- Job: pushes into the seabed and releases seed slurry there. 20 a year.
- Datum: mouth of the carriage's socket, heights measured down from it.
- Socket: 11.95 mm bore, 14 mm deep. An 8 x 1.5 mm O-ring seals at its end in a 1.2 mm gap. An M5 set screw enters from the side, 6 mm above the mouth, and must keep the nozzle from falling out.
- Guide: plastic bush of 12.15 mm bore. At full depth it lies from 12 to 45 mm below the datum; the nozzle slides 120 mm through it.
- Slurry must leave sideways, 181 mm below the datum. The tip, at 191 mm, is a separate closed point, 4 mm long, with a 6.54 mm spigot 3.2 mm long to press in.
- Seed needs 5 mm of clear passage.
- Loads at the tip: 50 N along the axis, and 100 N sideways if the vehicle drives off with the nozzle down.
- Salt water, sand.

The side load decides the tube. At full depth the tip is 146 mm below the bush, so 100 N bends the nozzle with 14.6 N m. A 12 mm tube with a 6 mm bore sees 14,600 / 159 = 92 MPa, less than half the yield of 316 stainless. A 10 mm tube with the same bore would see 171 MPa, with little left for a knock.

Ground stainless tube already has the running surface for the bush, so only the ends are worked. The top end is skimmed to 11.9 mm for the socket and ends in an 8 mm spigot that centres the O-ring. A groove 5.2 mm wide takes the set screw, which then holds by its shape as well as by friction.

The lower end is reamed to 6.5 mm for the point. One 5.5 mm drill passes through both walls just above the point's spigot and makes two outlets. Facing sideways, they cannot cut a core of sediment on the way down as an open end would.

The part in FreeCAD (millimetres):

```python
"""Nozzle. z = 0 is the mouth of the carriage's socket; its top carries a face O-ring."""

import FreeCAD as App
import Part
from FreeCAD import Vector

BOTTOM_Z = 129
STROKE = 120
NOZZLE_TIP_Z = 70
NOZZLE_D, NOZZLE_BORE, NOZZLE_SHANK_D = 12, 6, 11.9
OUTLET_D, OUTLET_RISE = 5.5, 6  # two side outlets above the closed tip, which cannot core the sediment
POINT_L = 4
POINT_SEAT_D = 6.5
SOCKET_L = 14
NOZZLE_SEAL_D = 8
NOZZLE_SEAL_GAP = 1.2
DEPTH_COLLAR_L = 9
SLEEVE_END = 3
CARRIAGE_Z = BOTTOM_Z + DEPTH_COLLAR_L + SLEEVE_END + STROKE
SET_SCREW_Z = 6
NECK_D, NECK_W = 10.1, 5.2  # the set screw stands in this groove of the nozzle, and keeps it however the carriage's acetal creeps round the screw


def turned(corners):
    """Revolves an outline of (radius, z) corners about z."""
    points = [Vector(x, 0, z) for x, z in corners]
    face = Part.Face(Part.makePolygon(points + points[:1]))
    return face.revolve(Vector(0, 0, 0), Vector(0, 0, 1), 360)


NOZZLE_L = CARRIAGE_Z - NOZZLE_TIP_Z - POINT_L
POINT_SEAT_L = OUTLET_RISE

r, shank, land = NOZZLE_D / 2, NOZZLE_SHANK_D / 2, SOCKET_L - NOZZLE_SEAL_GAP
body = turned([(NOZZLE_BORE / 2, -NOZZLE_L), (r, -NOZZLE_L), (r, -2), (shank, -1), (shank, land - 0.3), (shank - 0.3, land),
               (NOZZLE_SEAL_D / 2, land), (NOZZLE_SEAL_D / 2, SOCKET_L), (NOZZLE_BORE / 2, SOCKET_L)])

neck_bottom, neck_top = SET_SCREW_Z - NECK_W / 2, SET_SCREW_Z + NECK_W / 2
neck = turned([(NECK_D / 2, neck_bottom), (NECK_D / 2 + 2, neck_bottom),
               (NECK_D / 2 + 2, neck_top), (NECK_D / 2, neck_top)])
point_seat = Part.makeCylinder(POINT_SEAT_D / 2, POINT_SEAT_L, Vector(0, 0, -NOZZLE_L))
outlets = Part.makeCylinder(OUTLET_D / 2, NOZZLE_D + 2, Vector(0, -r - 1, OUTLET_RISE - NOZZLE_L), Vector(0, 1, 0))

result = body.cut(neck).cut(point_seat).cut(outlets)
Part.show(result)
```
